Needed: the housing of a painting robot's hand, in which a shaft on one axis drives the tool on another at right angles. Datum: the crossing of the axes; y is the hand's turning axis, x the tool's.

- At y = +40 a hub with a 54 mm spigot, 6 mm long, and eight M5 screws on an 89 circle carries the hand.
- At x = +65 the tool's bearing tube enters: spigot 54 mm, reaching in to x = 38, flange 79 mm, six M5 screws on a 68 circle.
- At y = -40 a cap 129 mm across closes the housing: spigot 80 mm, 10 long, four M4 screws on a 106 circle.
- Two mitre gears, 51 mm across, mesh inside in grease.
- A 4 mm gauge hole at y = 20, z = -65.
- Peak torque 120 N m about y; tool 5 kg.
- Solvent mist, IP65. 60 a year.

Three bores must stand true to one another, and the housing swings at the end of an arm. A block of 6061-T6, milled, gives both without a pattern or mould.

The outline is a 130 mm round about the turning axis, just over the cap's 129 mm, drawn out by tangents to a flat 80 mm wide at x = 65 for the tube's 79 mm flange. It is 80 mm thick.

An 80 mm bore runs 70 mm in from the cap's side. It takes the cap's spigot and lets the gears in with room to spare. The 10 mm left at its end holds the 54 mm seat for the hub. The tube's seat opens into the same bore from the side.

Round the large bore 25 mm of wall remain for threads. The hub's eight screws share 120 N m at 44.5 mm radius, about 340 N each.

The part in FreeCAD (millimetres):

```python
"""Bend housing."""

import math
import FreeCAD as App
import Part
from FreeCAD import Vector

X, Y, Z = Vector(1, 0, 0), Vector(0, 1, 0), Vector(0, 0, 1)
PITCH = {3: 0.5, 4: 0.7, 5: 0.8, 6: 1, 8: 1.25, 10: 1.5, 12: 1.75, 16: 2, 20: 2.5, 32: 1.5}
LEAD = 0.4  # lead-in of bores and spigots
DRILL_POINT = 140


def polar(r, angle):
    return r * math.cos(math.radians(angle)), r * math.sin(math.radians(angle))


def circle(d, count, start=0):
    return [polar(d / 2, start + 360 * k / count) for k in range(count)]


def tapped(spots, into, m, depth):
    """Blind, drilled three pitches deeper than the thread."""
    r = round(m - PITCH[m], 2) / 2
    drilled = depth + 3 * PITCH[m]
    point = r / math.tan(math.radians(DRILL_POINT / 2))
    tools = []
    for spot in spots:
        thread = Part.makeCylinder(m / 2, depth, spot, into)
        drill = Part.makeCylinder(r, drilled - depth, spot + into * depth, into)
        tip = Part.makeCone(r, 0, point, spot + into * drilled, into)
        tools.append(thread.fuse(drill).fuse(tip))
    return tools


def seat(spot, into, d, depth):
    """A recess finished to size, with a lead-in."""
    lead = Part.makeCone(d / 2 + LEAD, d / 2, LEAD, spot, into)
    bore = Part.makeCylinder(d / 2, depth - LEAD, spot + into * LEAD, into)
    return [lead.fuse(bore)]


def zero_hole(spot, into):
    """One on each side of a joint: a two-pin gauge enters both only at the axis's zero"""
    # starts 1 mm outside the round wall
    return [Part.makeCylinder(4 / 2, 8 + 1, spot - into, into)]


WRIST_R = 65
HAND_HALF = 40
WRIST_MOUTH = 80
WRIST_SCREWS = circle(89, 8, 22.5)
CAP_SCREWS = circle(106, 4, 45)
BEND_HUB_THREADS = tapped([Vector(u, HAND_HALF, -v) for u, v in WRIST_SCREWS], -Y, 5, 12)
BEND_CAP_THREADS = tapped([Vector(u, -HAND_HALF, v) for u, v in CAP_SCREWS], Y, 4, 10)
SNOUT_THREADS = tapped([Vector(WRIST_R, u, v) for u, v in circle(68, 6)], -X, 5, 12)
BEND_HOUSING_HOLES = [
    *seat(Vector(0, -HAND_HALF, 0), Y, WRIST_MOUTH, 70),
    *BEND_CAP_THREADS,
    *seat(Vector(0, HAND_HALF, 0), -Y, 54, 10),
    *BEND_HUB_THREADS,
    *seat(Vector(WRIST_R, 0, 0), -X, 54, 38),
    *SNOUT_THREADS,
]
BEND_ZERO = zero_hole(Vector(0, 20, -WRIST_R), Z)


def housing_outline():
    """A face through the two snout corners, closed by two tangents and the arc of a hub."""
    x, z = polar(WRIST_R, 2 * math.degrees(math.atan2(HAND_HALF, WRIST_R)))
    y = -HAND_HALF
    upper, lower = Vector(x, y, z), Vector(x, y, -z)
    arc = Part.Arc(upper, Vector(-WRIST_R, y, 0), lower).toShape()
    sides = Part.makePolygon([lower, Vector(WRIST_R, y, -HAND_HALF), Vector(WRIST_R, y, HAND_HALF), upper])
    return Part.Face(Part.Wire([arc, *sides.Edges]))


result = housing_outline().extrude(Y * (2 * HAND_HALF))
for hole in BEND_HOUSING_HOLES + BEND_ZERO:
    result = result.cut(hole)

Part.show(result)
```
